Under the 3 mm plate of a carrier's load deck, this member runs across from one side tube to the other; their inner faces are 742.9 mm apart and they are 28.6 mm deep. The deck bears on the body close to the rib, 240 mm either side of its middle, and lighter rails of the same depth butt against its flanks at 254 mm. The worst load is one foot of a machine, 1.23 kN, at mid-span or over either side tube. Rain and mud reach its ends from below; between the bearing points it lies over the closed body, whose rim is sealed to the deck. Two go into each of 300 decks a year.

Bending decides it. A foot at mid-span gives 1230 x 480 / 4 = 148 N m; over a side tube, 146 mm outside the bearing point, it gives 180 N m. In S235 square tube, 28.6 mm with 2 mm walls, the larger makes 107 MPa, well below the 235 at which it yields. A flat bar of that depth would carry the load but twist when a foot stands off-centre; the closed tube doesn't, and gives the plate a flat seat for its stitch welds.

The ends are sawn square, since they butt against flat tube faces. At 742.65 mm the rib is 0.2 short of the gap, so it drops into the jig and the weld bridges the rest.

Both ends are closed by welding. A 4 mm vent in the underside, about 93 mm from the middle, lets the hot air escape; it is away from mid-span, where the lower wall is stretched most, and opens into the body, out of the rain and mud.

CAD program (build123d, mm):

```python
"""Deck rib, lying along Z about its middle; its underside faces -Y."""

from build123d import *

TUBE_WALL = 2
TUBE_R = 3
FIT_UP = 0.2  # gap between pieces that are welded
DECK_W = 800
DECK_TUBE = 28.575
RIB_L = DECK_W - 2 * DECK_TUBE - FIT_UP
VENT_D, VENT_PLACE = 4, 1 / 8  # of a tube's length, from its middle
BOSS_HOLE = 19.5
PLUG_WELD_D = 12
SIDES = (-1, 1)


def square_tube(size, wall, length):
    """Along Z, about its middle."""
    with BuildPart() as tube:
        with BuildSketch():
            RectangleRounded(size, size, TUBE_R)
            RectangleRounded(size - 2 * wall, size - 2 * wall, TUBE_R - wall, mode=Mode.SUBTRACT)
        extrude(amount=length / 2, both=True)
    return tube.part


length = RIB_L
mitred = False
bosses = ()
wall = TUBE_WALL

blank = square_tube(DECK_TUBE, wall, length)
with BuildPart() as tube:
    add(blank)
    if mitred:
        for end in SIDES:
            split(bisect_by=Plane((0, 0, end * (length - DECK_TUBE) / 2), z_dir=(1, 0, -end)))
    with Locations(Plane.XZ.offset(DECK_TUBE / 2)):
        with Locations((0, length * VENT_PLACE)):
            Hole(VENT_D / 2, 2 * wall)
        for x in bosses:
            with Locations((0, x)):
                CounterBoreHole(PLUG_WELD_D / 2, BOSS_HOLE / 2, 2 * wall, DECK_TUBE)

result = tube.part
```
